The wheel spindle of a cylindrical grinder must run on a pressurised oil film, with one bearing at each end of its housing. Design that bearing; 240 a year.

Take the housing's outer face as zero. The housing bore is 100 mm and opens into the oil sump 100 mm inside. Oil of ISO VG 2 at 12 bar arrives from above through a 6 mm hole, 44 mm inside. The face has four M8 threads on a 116 mm circle, at 45 degrees. A 132 mm cap goes on the same screws; oil collects in its 96 mm hollow and must get back to the sump.

The journal is 59.95 mm and turns at 1800 rpm. At one end a 76 mm collar on the spindle runs against the bearing's outer face, 12 mm outside the housing. The worst radial load is 2.1 kN. Restrictor screws M5 x 5 with a 0.3 mm bore are available.

Tin bronze, because journal and collar may touch it when the oil is off. The sleeve is turned and its bore honed to 60 mm, which leaves a film of 0.025 mm all round.

Five pockets, each 80 mm long, about 21 mm wide and 1 mm deep, surround the journal. Lands of 16 mm at both ends and about 17 mm between pockets hold their pressure. A 12 mm wide groove outside, 44 mm deep in the housing, takes the oil from the single feed hole to all five. Each pocket has its own restrictor, screwed into the groove's floor, so a loaded pocket can build up pressure without its neighbours. I estimate 185 N/µm: 2.1 kN then takes 11 of the 25 µm, which is to be tested.

The 12 mm flange carries the screw holes and gives the collar its running face. An 8 mm hole along the bottom, between two pockets, drains the cap to the sump.

CAD program (OpenSCAD, mm):

```openscad
// Spindle bearing. Five pockets, each fed from the groove outside through its own screwed-in jet.

$fn = 192;
eps = 0.01;

PITCH_M5 = 0.8;
CLEAR_M8 = 9;
CORE_M5 = 4.2;

JOURNAL_D = 60;
SLEEVE_D = 100;
SLEEVE_L = 100;
SLEEVE_FLANGE = [132, 12];      // diameter, thickness
SLEEVE_SCREWS_D = 116;
OIL_POCKETS_D = 22;             // circle through the pocket centres
OIL_POCKET_ANGLES = [for (k = [0:4]) 90 + 72 * k];
OIL_POCKET_D = 40;
OIL_POCKET_Z = [-84, -4];
OIL_POCKET_MID = (OIL_POCKET_Z[0] + OIL_POCKET_Z[1]) / 2;
OIL_GROOVE_D = 95;
OIL_GROOVE_W = 12;
JET = [5, 5];                   // thread, length
EDGE = 1;


// Flanged sleeve with its journal bore. Both outer ends are chamfered.
module sleeve() {
    r = (SLEEVE_D - 0.01) / 2;
    flange_r = SLEEVE_FLANGE[0] / 2;
    top = SLEEVE_FLANGE[1];
    rotate_extrude()
        polygon([
            [JOURNAL_D / 2, -SLEEVE_L],
            [r - EDGE, -SLEEVE_L],
            [r, -SLEEVE_L + EDGE],
            [r, 0],
            [flange_r, 0],
            [flange_r, top - EDGE],
            [flange_r - EDGE, top],
            [JOURNAL_D / 2, top]
        ]);
}

module ring(inner, outer, z0, z1) {
    rotate_extrude()
        translate([inner / 2, z0])
            square([(outer - inner) / 2, z1 - z0]);
}

// Drilled hole down along -z, with a conical end.
module drilled(d, depth) {
    rotate_extrude()
        polygon([[0, eps], [d / 2, eps], [d / 2, -depth], [0, -depth - 0.3 * d]]);
}

// Threaded hole down along -z, with its core drilled three pitches deeper.
module tapped(d, depth, core, pitch) {
    deep = depth + 3 * pitch;
    rotate_extrude()
        polygon([
            [0, eps], [d / 2, eps], [d / 2, -depth],
            [core / 2, -depth], [core / 2, -deep], [0, -deep - 0.3 * core]
        ]);
}


difference() {
    sleeve();

    // Oil groove
    ring(OIL_GROOVE_D, SLEEVE_D + 1,
         OIL_POCKET_MID - OIL_GROOVE_W / 2, OIL_POCKET_MID + OIL_GROOVE_W / 2);

    // Oil pockets and their jets
    for (a = OIL_POCKET_ANGLES) rotate([0, 0, a]) {
        translate([OIL_POCKETS_D / 2, 0, OIL_POCKET_Z[0]])
            cylinder(d = OIL_POCKET_D, h = OIL_POCKET_Z[1] - OIL_POCKET_Z[0]);
        translate([OIL_GROOVE_D / 2, 0, OIL_POCKET_MID]) rotate([0, 90, 0]) {
            tapped(JET[0], JET[1] + 2, CORE_M5, PITCH_M5);
            drilled(2.5, 19);
        }
    }

    // Lengthwise hole through sleeve and flange
    translate([0, -41.5, -SLEEVE_L - eps])
        cylinder(d = 8, h = SLEEVE_L + SLEEVE_FLANGE[1] + 2 * eps);

    // Flange screws
    for (a = [45:90:315]) rotate([0, 0, a])
        translate([SLEEVE_SCREWS_D / 2, 0, -eps])
            cylinder(d = CLEAR_M8, h = SLEEVE_FLANGE[1] + 2 * eps);
}
```
